A mopping robot spreads its water through a narrow open channel on the inside of its PC-ABS floor, and this part closes the channel and brings the water in. Measured from the middle of the channel's top face, the channel is a round-ended groove 3 mm wide and 2.8 mm deep, with walls 1.7 mm thick. Its end centres lie at x = -58 and 58 mm, and 2 mm outlets leave its floor at x = -58, 0 and 58. A soft tube, 2.5 mm inside and 4 mm outside, comes straight down at x = -52 from a pump that gives 40 ml/min. Nothing may leak on to the electronics nearby; 300,000 are needed a year.

The joint has to stay tight for life and is never opened, so I weld it. That calls for the floor's own plastic, PC-ABS, injection moulded.

The plate is 1.6 mm thick and follows the outside of the channel's walls, 6.4 mm wide. A tongue under it, 2.9 mm wide and 0.8 mm deep, drops into the 3 mm groove. It locates the cover and leaves 2 mm of depth for the water.

A plain plate can't be relied on to seal. It lies flat on the flat tops of the walls, and the tongue has 0.05 mm of play a side, so an ultrasonic weld finds no edge at which to start melting. The plate's underside therefore has a pointed ridge, 0.4 mm high and 0.5 mm wide at its root, that runs unbroken round the groove along the middle of the 1.7 mm walls. Until it melts, it holds the plate 0.4 mm above the walls, with the tongue already 0.4 mm down in the groove.

The nipple stands at x = -52, where the tube comes down, so the tube needs no sideways bend. It is 3.3 mm across at its foot and tapers by 1° a side to about 3.1 mm, which stretches the 2.5 mm tube enough to hold without a clip. Its 1.3 mm bore narrows slightly upward and leaves about 1 mm of wall at the tip. Plate, tongue, ridge, nipple and bore all lie along one direction, so the mould needs no slide.

CAD program (CadQuery, mm):

```python
"""Channel cover."""

import cadquery as cq

DRAFT = 0.6
FULL_DRAFT = 1
WATER_HOLES = (-58, 0, 58)
CHANNEL_INLET = -52


def channel_plan(width):
    return cq.Workplane("XY").slot2D(WATER_HOLES[-1] - WATER_HOLES[0] + width, width)


cover = channel_plan(6.4).extrude(1.6)
cover = cover.union(channel_plan(2.9).extrude(-0.8))  # tongue of the weld

# pointed ridge over the walls, which melts in the weld
ridge = channel_plan(5.2).extrude(-0.4, taper=30).cut(channel_plan(4.2).extrude(-0.4, taper=-30))
cover = cover.union(ridge)

# for 2.5 x 4 tube
spigot = (
    cq.Workplane("XY", origin=(CHANNEL_INLET, 0, 1.6))
    .circle(3.3 / 2)
    .extrude(8 - 1.6, taper=FULL_DRAFT)
)
bore = (
    cq.Workplane("XY", origin=(CHANNEL_INLET, 0, -0.8))
    .circle(1.3 / 2)
    .extrude(8 + 0.8, taper=DRAFT)
)
cover = cover.union(spigot).cut(bore)

result = cover
```
